- Anchors a hollow silicone finger in a metal socket and lets air into it. Datum: centre of the socket's roof, seen from inside, x outward.
- Socket: a pocket 27.2 × 35.2 mm, corner radius 6.1, 9 mm deep. A 10 mm bore, 7.6 mm deep, enters the roof at x = 8.5 mm.
- Finger: its root fills the last 5.5 mm of the pocket. The bore is 22 × 30 mm and ends at the top in an inward bead 2.8 mm high, with an opening of 19 × 27 mm. Unsqueezed, the root is 27.6 × 35.6 mm outside.
- A hollow M6 stud comes down the roof bore. Its thread ends 0.5 mm above the datum, its air passage is 2.5 mm wide, and it pulls with 1.7 kN.
- The finger is pushed on by hand and must not slip off at 1 bar; 1,600 a year.

Friction alone is a poor hold on wet silicone, so the plug traps the bead by shape.

Below a 27 × 35 mm flange, 3.5 mm thick, comes a groove 3 mm high with a core of 18.6 × 26.6 mm. Next is a barb of 22.6 × 30.6 mm. The bead fills 4.3 mm between core and socket but would have to leave through 2.3 mm. The barb is also 0.3 mm larger than the finger's bore on each side, so it presses the root against the socket and seals it. A nose tapered at 30° shrinks to about 19 × 27 mm, the size of the bead's opening, so the finger starts on easily.

A boss 7.4 mm high gives the stud over 6 mm of thread in aluminium. A hollow milled from below cuts into the drilled end of that hole, below the thread, and the opening is larger than the stud's 2.5 mm bore. The piece is milled from 6061-T6 bar in two set-ups.

CAD program (CadQuery, mm):

```python
"""Clamp insert. Origin: the middle of the flange's top, which seats on the socket's roof."""

import cadquery as cq

EDGE = 0.4  # broken edges and lead-ins
PITCH = {4: 0.7, 5: 0.8, 6: 1}
SOCKET_H = 19
ROOF = 10
STUD_X = 8.5
PORT_L = 2.4
BOSS_PLAY = 0.2  # round and over the insert's boss, so that the flange seats
ROOT_X, ROOT_Y, ROOT_R = 27, 35, 6
ROOT_H = 5.5  # inside the socket
WALL = 2.5  # of the neck
BORE_X, BORE_Y, BORE_R = ROOT_X - 2 * WALL, ROOT_Y - 2 * WALL, ROOT_R - WALL
INSERT_T = SOCKET_H - ROOF - ROOT_H  # the flange, as large as the finger's neck
BARB, BARB_H = 0.3, 3  # stands out from the finger's bore
GROOVE, GROOVE_H = 2, 3  # sunk from the barb
NOSE_H, NOSE_ANGLE = 3, 30
BARB_X, BARB_Y, BARB_R = BORE_X + 2 * BARB, BORE_Y + 2 * BARB, BORE_R + BARB
INSERT_L = INSERT_T + GROOVE_H + BARB_H + NOSE_H
CUP_X, CUP_Y, CUP_R, CUP_ROOF = 15.6, 23, 3.5, 1.5  # cuts into the end of the stud's hole, and so lets the air through
BOSS_D, BOSS_H = 9.6, ROOF - PORT_L - BOSS_PLAY
BOSS_THREAD = 8.4
TAIL_D = 6


def tap_drill(d):
    return round(d - PITCH[d], 1)


def drill_depth(d, thread):
    """Full-diameter depth of the hole under a thread of that depth."""
    return thread + 1.6 * PITCH[d]


def hole_shape(*steps):
    """A flat-bottomed hole down from z = 0 as a solid: (diameter, depth) along its wall."""
    wall = [(d / 2, -z) for d, z in steps]
    return (
        cq.Workplane("XZ")
        .polyline([(0, 0), *wall, (0, -steps[-1][1])])
        .close()
        .revolve(360, (0, 0, 0), (0, 1, 0))
    )


def tapped_hole(d, thread):
    """Blind and tapped, made by a flat-bottom drill."""
    core = tap_drill(d)
    return hole_shape((d + EDGE, 0), (d, EDGE / 2), (d, thread), (core, thread), (core, drill_depth(d, thread)))


def rounded_rect(x, y, r):
    return cq.Sketch().rect(x, y).vertices().fillet(r)


body = (
    cq.Workplane("XY")
    .placeSketch(rounded_rect(ROOT_X, ROOT_Y, ROOT_R))
    .extrude(-INSERT_T)
    .faces("<Z")
    .workplane()
    .placeSketch(rounded_rect(BARB_X - 2 * GROOVE, BARB_Y - 2 * GROOVE, BARB_R - GROOVE))
    .extrude(GROOVE_H)
    .faces("<Z")
    .workplane()
    .placeSketch(rounded_rect(BARB_X, BARB_Y, BARB_R))
    .extrude(BARB_H)
    .faces("<Z")
    .workplane()
    .placeSketch(rounded_rect(BARB_X, BARB_Y, BARB_R))
    .extrude(NOSE_H, taper=NOSE_ANGLE)
)
boss = cq.Workplane("XY").center(STUD_X, 0).circle(BOSS_D / 2).extrude(BOSS_H).faces(">Z").edges().chamfer(EDGE)
cup = (
    cq.Workplane("XY", origin=(0, 0, -CUP_ROOF))
    .placeSketch(rounded_rect(CUP_X, CUP_Y, CUP_R))
    .extrude(CUP_ROOF - INSERT_L)
)

result = (
    body.union(boss)
    .cut(tapped_hole(TAIL_D, BOSS_THREAD).translate((STUD_X, 0, BOSS_H)))
    .cut(cup)
)
```
